- One of two opposite seats that hold a model aircraft's motor mount in a soft foam nacelle. The motor must come out rearward.
- Datum: motor axis; z = 0 at the nacelle's rear face, rearward positive.
- Motor can: 27.8 mm across, turning.
- Mount: a disc of 16.3 mm radius with its front face at z = -4.5. Its arm runs forward to z = -23.5, 5.8 mm wide at 14.6 mm from the axis and 4.6 mm wide at 18.3 mm.
- An M2 x 5 screw at z = -18 enters from outside and pulls the arm outward; its head seats 19.6 mm from the axis.
- Foam bed: 17.7 mm radius, about 22 mm high; the nacelle's outside is about 21 mm from the axis.
- Share of load: 5 N thrust, forward, and 4 N from motor torque.
- Warm from the motor; 10,000 a year.

Foam can't hold a screw or a sharp load, so a hard shell spreads both over a glued area of about 21 x 22 mm. Glass-filled nylon stands the motor's warmth, and the number needed pays for a mould.

The shell lies between radii of 15.3 and 17.6 mm. That leaves 1.4 mm round the turning can and 2.3 mm of wall. The mount's disc overlaps its rear end by 1 mm, so thrust goes straight into the end face.

A tapered slot receives the arm. Its sides close outward by about 9° each, like the arm's, so that the screw can draw the arm into a wedge. The slot's floor under the boss lies 0.4 mm beyond the arm's outer face. Without that room the arm would stop on the floor, and the wedge couldn't take up any play; with it, the wedge can close up to 0.06 mm on each side. It leaves 1 mm of boss under the screw's head, so the screw is only drawn up snug. Undo the screw and the arm slides out rearward.

The slot cuts through the wall. A conical boss, about 7.6 mm across where it leaves the shell, bridges it under the screw's head, and 3 mm of shell close its front end.

The part in CadQuery (millimetres):

```python
"""Mount cheek. A shell about the motor's axis, on +x; the mount's disc seats on its end."""

from math import sqrt
import cadquery as cq

MOTOR_FACE = -4.5
MOUNT_ARM = 19
MOUNT_ARM_W = (5.8, 4.6)
MOUNT_ARM_Y = (14.6, 18.3)
ARM_DRAFT = 0.6
ARM_ROOM = 0.4  # from the arm's outer face to the slot's floor, so that the wedge can close
CHEEK_R, CHEEK_H, CHEEK_L, CHEEK_BOSS = (15.3, 17.6), 21, 22.5, (9.5, 6)  # glued into the nacelle; the side screws draw the arms into them
CHEEK_EDGE = sqrt(CHEEK_R[0] ** 2 - (CHEEK_H / 2 - 1) ** 2)
SIDE_SCREW_AT = -18
SIDE_SCREW_Y = 19.6
SIDE_SCREW_HOLE = 2.4


def cheek_boss():
    """The cone under a side screw's head, which bridges the arm."""
    foot, top = (d / 2 for d in CHEEK_BOSS)
    profile = [(CHEEK_R[0], 0), (CHEEK_R[0], foot), (SIDE_SCREW_Y, top), (SIDE_SCREW_Y, 0)]
    return (
        cq.Workplane("XY", origin=(0, 0, SIDE_SCREW_AT))
        .polyline(profile)
        .close()
        .revolve(360, (0, 0, 0), (1, 0, 0))
    )


def cheek_outside():
    return (
        cq.Workplane("YZ", origin=(CHEEK_EDGE, 0, MOTOR_FACE - CHEEK_L / 2))
        .rect(CHEEK_H, CHEEK_L)
        .extrude(CHEEK_R[1] + 1 - CHEEK_EDGE, taper=0.6)
        .intersect(cq.Workplane("XY").circle(CHEEK_R[1]).extrude(-2 * CHEEK_L))
        .union(cheek_boss())
    )


def cheek_cores():
    """The room for the motor, the V that the mount's arm wedges in, and the screw's hole."""
    (inner, outer), (wide, narrow) = MOUNT_ARM_Y, MOUNT_ARM_W
    mouth = wide / 2 + (wide - narrow) / (outer - inner)
    floor, half = outer + ARM_ROOM, narrow / 2 - ARM_ROOM * (wide - narrow) / 2 / (outer - inner)
    plan = [(-mouth, inner - 2), (mouth, inner - 2), (half, floor), (-half, floor)]
    groove = (
        cq.Workplane("YX", origin=(0, 0, MOTOR_FACE))
        .polyline(plan)
        .close()
        .extrude(MOUNT_ARM + 0.5, taper=ARM_DRAFT)
    )
    room = (
        cq.Workplane("XY", origin=(0, 0, MOTOR_FACE - CHEEK_L - 2))
        .circle(CHEEK_R[0])
        .extrude(CHEEK_L + 4)
    )
    hole = (
        cq.Workplane("YZ", origin=(inner, 0, SIDE_SCREW_AT))
        .circle(SIDE_SCREW_HOLE / 2)
        .extrude(6)
    )
    return [room, groove, hole]


cheek = cheek_outside()
for core in cheek_cores():
    cheek = cheek.cut(core)

result = cheek
```
